In an induction motor's rotor, conductors in the core's slots must be joined in a ring at each end. This piece is all of them.
- Core: 350 mm long, 149 mm across, with 33 closed slots twisted by 10° over the length. From radius 52 mm each widens from 3.3 to 6.6 mm at radius 71 mm, then narrows to 2 mm at 73.6 mm.
- Balance rings: 99 mm across and 20 mm long, against both ends of the core.
- The finished rotor is pushed through a 150 mm stator bore.
- Free length beyond each end of the core: 50 mm.
- 400 N m peak from six poles; up to 6,000 rpm.
- 3,000 a year.

Closed, twisted slots can't take loose bars, so the cage is cast through the clamped core, which lies in the die as an insert. The metal fills each slot to its full 105 mm² and grips the core.

A380 flows well through 350 mm of narrow slot. It conducts less than pure aluminium, so the rotor runs warmer; the heat run has to show that this is acceptable.

With six poles and 33 bars, a ring carries 1 / (2 sin 16.4°) = 1.8 times a bar's current. Each ring has about 255 mm², or 2.4 times a bar, so it isn't the hot spot.

The rings lie between radii 51 and 74 mm: clear of the balance rings, and small enough for the stator bore. They are 18 mm long but cored out between two rims, with walls of 4 to 6 mm that cool evenly. The rims also stir the air round the end windings.

The model, in CadQuery:

```python
"""Rotor cage."""

import math
import cadquery as cq

CORE_L = 350
LAMINATION = 0.5
SLOTS = 36
BARS, SKEW = 33, 360 / SLOTS
BAR = [(52, 1.65), (71, 3.3), (73.6, 1)]    # radius, half width; the slots are closed
END_RING = (51, 74, 18, 6)      # inside, outside, length, wall


def polar(r, degrees):
    return r * math.cos(math.radians(degrees)), r * math.sin(math.radians(degrees))


def bar_section(angle, z):
    points = [(r, -w) for r, w in BAR] + BAR[::-1]
    plane = cq.Plane(origin=(0, 0, z), xDir=(*polar(1, angle), 0), normal=(0, 0, 1))
    return cq.Workplane(plane).polyline(points).close().val()


def skewed_bar():
    """One rotor slot from end sheet to end sheet."""
    sections = [bar_section(0, 0), bar_section(0, LAMINATION), bar_section(SKEW, CORE_L - LAMINATION), bar_section(SKEW, CORE_L)]
    return cq.Solid.makeLoft(sections, True)


def end_ring(face, way):
    """Cored out between two rims, which also stir the air."""
    inside, outside, length, wall = END_RING
    points = [(inside, 0), (outside, 0), (outside - 0.8, length), (outside - wall + 1, length), (outside - wall, wall),
              (inside + wall, wall), (inside + wall - 1, length), (inside + 0.8, length)]
    floor = face + way * wall
    return (
        cq.Workplane("XZ")
        .polyline([(r, face + way * z) for r, z in points])
        .close()
        .revolve(360, (0, 0), (0, 1))
        .edges()
        .filter(lambda e: abs(e.Center().z - floor) < 0.01)
        .fillet(1.5)
    )


def make_cage():
    bar = skewed_bar()
    bars = cq.Workplane("XY").polarArray(0, 0, 360, BARS).eachpoint(lambda loc: bar.moved(loc))
    return bars.union(end_ring(0, -1)).union(end_ring(CORE_L, 1)) if False else end_ring(0, -1).union(bars).union(end_ring(CORE_L, 1))


result = make_cage()
```
